The front piece of a drive tray, which is drawn out by a swinging lever. Datum: middle of the tray's lower front edge; x right, y inward, z up; mm.

- Stands on the tray's sheet at z 1, under a yoke at z 17; the drive begins at y 22.5.
- Two 3 mm rivets fix it to the sheet, at x -14 and x 16, y 9.
- From y 18 inward the sheet is turned up at both sides: inner faces at x -37.7 and 37.7, bent with 1 mm inside radius.
- The lever turns on a 4 mm pin at x -31, y 6. Shut, its tip reaches x 30.9, between y 2.5 and 4.7. Hold it shut; a finger must free it from outside, clear of the lever.
- Stop the lever when it has swung out 45°. Its short end has a flat back, 6 behind the pin.
- A spring's leg pushes inward at x -25, y 8.8.
- The bay's side wall, x 39 to 40, ends at y 5.35. Stop the tray there against 60 N.
- Oil must flow through to the drive.
- Flame class V0, in oil at 35 °C; 4,000 a year.

Catch, stops and spring seat in one piece call for moulding. Glass-filled PA6 of class V0 is stiff enough for the stops and still lets the catch bend.

Everything rises from a 2 mm base plate with 0.5° of draft, so the mould opens along z without slides.

The catch is an upright leaf 1.15 thick, rooted at the back in a slot of the base. Its barb overlaps the lever's tip by 1.3. Over 17.2 of length the strain is 1.5 x 1.15 x 1.3 / 17.2² = 0.8%. A wall stops the leaf after 1.95, so a hard push bends it little further. The finger tab stands 5.5 out in front, beyond the lever's tip.

A lug 2 thick and 15.5 high meets the bay's wall: 60 x 3.1 / (15.5 x 2² / 6) = 18 MPa. One slanted rib stops the lever's short end at 45°.

The back is a comb of 3 mm ribs with gaps of 4 mm or more for the oil.

The part in FreeCAD (millimetres):

```python
"""Tray bezel."""

import math

import FreeCAD as App
import Part
from FreeCAD import Vector

T = 1  # sheet, and its inside bend radius
RIVET_HOLE = 3.1
BAY_W = 78
PIVOT = (-31, 6)
PIN_D = 4
LEVER_Z = T + 2.1
YOKE_Z = 17
LEVER_OPEN = 45
MOUTH = 5.35
CAM_T = 4
CAM_BACK = 6
BEZEL_BACK = 19.5
CATCH_X = 31.2
CATCH_T = 1.15
CATCH_TAB = 5.5
BARB = 1.6
WIRE = 0.6
COIL_R = 2.6
SPRING_SEAT = COIL_R + WIRE / 2 - 0.1
DRAFT = 0.5

BEZEL_RIVETS = [(-14, 9), (16, 9)]


def drafted(points, z):
    """A drafted prism between two heights, on a counterclockwise outline."""
    rise = Vector(0, 0, z[1] - z[0])
    inset = rise.z * math.tan(math.radians(DRAFT))
    base = [Vector(x, y, z[0]) for x, y in points]
    following = base[1:] + base[:1]
    normals = [Vector(a.y - b.y, b.x - a.x, 0).normalize() for a, b in zip(base, following)]

    faces = [Part.Face(Part.makePolygon(base + base[:1]))]
    ends = []  # where the sides before and after each corner end at the top
    arcs = {}
    for i, corner in enumerate(base):
        before, after = normals[i - 1], normals[i]
        tip = corner + rise
        if before.cross(after).z > 0:
            mitre = tip + (before + after) * (inset / (1 + before.dot(after)))
            ends.append((mitre, mitre))
        else:  # an inside corner widens into a cone
            start, end = tip + before * inset, tip + after * inset
            middle = tip + (before + after).normalize() * inset
            ends.append((start, end))
            arcs[i] = Part.Arc(start, middle, end).toShape()
            angle = math.degrees(before.getAngle(after))
            faces.append(Part.makeLine(corner, start).revolve(corner, Vector(0, 0, -1), angle))

    rim = []
    for i, (a, b) in enumerate(zip(base, following)):
        start, end = ends[i][1], ends[(i + 1) % len(base)][0]
        faces.append(Part.Face(Part.makePolygon([a, b, end, start, a])))
        if i in arcs:
            rim.append(arcs[i])
        rim.append(Part.makeLine(start, end))
    faces.append(Part.Face(Part.Wire(rim)))
    return Part.makeSolid(Part.makeShell(faces))


def block(x, y, z):
    """A drafted box between two values on each axis."""
    return drafted([(x[0], y[0]), (x[1], y[0]), (x[1], y[1]), (x[0], y[1])], z)


def about(middle, size):
    return middle - size / 2, middle + size / 2


top, w, inner, back, stop = YOKE_Z - 0.5, BAY_W / 2 - 0.5, 36.4, BEZEL_BACK + 2, CATCH_X + 3.1

bezel = drafted([
    (-w, 0), (28, 0), (28, BEZEL_BACK), (stop, BEZEL_BACK), (stop, 0), (w, 0), (w, 17.5), (inner, 17.5), (inner, back),
    (-inner, back), (-inner, 17.5), (-w, 17.5),
], (T, T + 2))

for x in (*[about(x, 3) for x in range(-18, 23, 7)], (26.5, inner)):  # the back wall is a comb that passes the liquid
    bezel = bezel.fuse(block(x, (BEZEL_BACK, back), (T, top)))

bezel = bezel.fuse(block(about(PIVOT[0] + 5, 3), (PIVOT[1] + SPRING_SEAT, back), (T, top)))  # it seats the spring

rib = block((-7.5, 0), (CAM_BACK, CAM_BACK + 2), (T, LEVER_Z + CAM_T))
rib.rotate(Vector(0, 0, 0), Vector(0, 0, 1), -LEVER_OPEN)
rib.translate(Vector(*PIVOT, 0))
bezel = bezel.fuse(rib)  # it stops the open lever

bezel = bezel.fuse(block((22, 24), (4.9, 14), (T, top)))  # it stops the shut lever
bezel = bezel.fuse(block((stop, inner), (0, back), (T, top)))  # it stops the catch
bezel = bezel.fuse(block((inner - 1, BAY_W / 2 + 1.5), (MOUTH - 2, MOUTH), (T, top)))  # it stops the tray on the cage's mouth

catch = drafted([
    (CATCH_X, BEZEL_BACK + 1), (CATCH_X, 2.3), (CATCH_X - BARB, 2.3), (CATCH_X - BARB, 1.9), (CATCH_X, 0.3), (CATCH_X, -1.5),
    (CATCH_X + CATCH_T, -1.5), (CATCH_X + CATCH_T, BEZEL_BACK + 1),
], (T, top))
bezel = bezel.fuse(catch)
bezel = bezel.fuse(block((CATCH_X, CATCH_X + CATCH_T), (-CATCH_TAB, 0), (T, 9)))  # the finger that presses here is out of the lever's way

for x, y in BEZEL_RIVETS:
    bezel = bezel.cut(Part.makeCylinder(RIVET_HOLE / 2, 4, Vector(x, y, 0)))
bezel = bezel.cut(Part.makeCylinder((PIN_D + 0.1) / 2, 4, Vector(*PIVOT, 0)))

result = bezel.removeSplitter()
Part.show(result)
```
